At one idle station the strip's edges hang free beside the clamp pad and can whip back as the strip is fed. We want a backstop there, one on each side of the die, two a year.

It mounts on a 31 mm soft steel carrier that can be tapped or drilled through. The clamped strip lies 30 mm above the carrier. The stop must stay at least 5 mm clear of it and catch the edge within 15 mm.

From the die's exit end and centre line, the room is x 442.5 to 498 and outward from y 73, where the pad's wall stands. Moving tools pass just beyond both x limits.

Knocks stay under 100 N, but the sheared edge is sharp and rubs, with oil on it.

Set midway in the allowed band, the stop is 20 mm high and leaves 10 mm to the clamped strip.

It is a plain block, 54 x 23 mm, centred at x 471, y 85. That fills the length between the two tools, keeps 0.5 mm off the pad and stays 1.5 mm from the opening at the exit end. Being symmetrical in outline, the same piece serves both sides.

100 N is nothing to a block this size. Rubbing by a sheared edge is the reason for hardened D2. It is milled and drilled soft, then hardened and ground to height with its partner.

Two screws stop it turning. One is an M8 from the front, its head sunk 10 mm deep so the strip cannot catch it. The other is an M6 from behind, in a blind thread 11 mm deep. Rims have 1 mm chamfers and corners 2 mm radii.

The model, in OpenSCAD:

```openscad
// Short rail.

$fn = 96;
eps = 0.01;

PLATE_R = 2;
EDGE = 1;
INSERT_SEAT = 10;
INSERT_T = 20;
SHORT_RAIL = [54, 23, INSERT_T];
SHORT_RAIL_SCREW = [[17, 0]];
SHORT_RAIL_BACK_SCREW = [[-16, 0]];
THREAD_PITCH = 1;  // M6
TAP_DRILL = 5;     // M6
CLEARANCE = 9;     // M8
COUNTERBORE = 14;  // M8
TAP_D = 6;
TAP_DEPTH = 11;

module rectangle_rounded(length, width, radius) {
    offset(r = radius)
        square([length - 2 * radius, width - 2 * radius], center = true);
}

// A plate with chamfered rims.
module plate(size, radius, edge) {
    length = size[0];
    width = size[1];
    height = size[2];

    hull() {
        translate([0, 0, edge])
            linear_extrude(height - 2 * edge)
                rectangle_rounded(length, width, radius);
        linear_extrude(height)
            rectangle_rounded(length - 2 * edge, width - 2 * edge, radius - edge);
    }
}

// Clearance holes, counterbored from the top.
module screw_seats(at, depth, thickness) {
    for (p = at) translate(p) {
        translate([0, 0, -eps])
            cylinder(d = CLEARANCE, h = thickness + 2 * eps);
        translate([0, 0, thickness - depth])
            cylinder(d = COUNTERBORE, h = depth + eps);
    }
}

// Blind tapped holes, measured from the back.
module tapped(at, depth) {
    for (p = at) translate([p[0], p[1], -eps]) {
        cylinder(d = TAP_DRILL, h = depth + 3 * THREAD_PITCH + eps);
        cylinder(d = TAP_D, h = depth + eps);
    }
}

difference() {
    plate(SHORT_RAIL, PLATE_R, EDGE);
    screw_seats(SHORT_RAIL_SCREW, INSERT_SEAT, INSERT_T);
    tapped(SHORT_RAIL_BACK_SCREW, TAP_DEPTH);
}
```
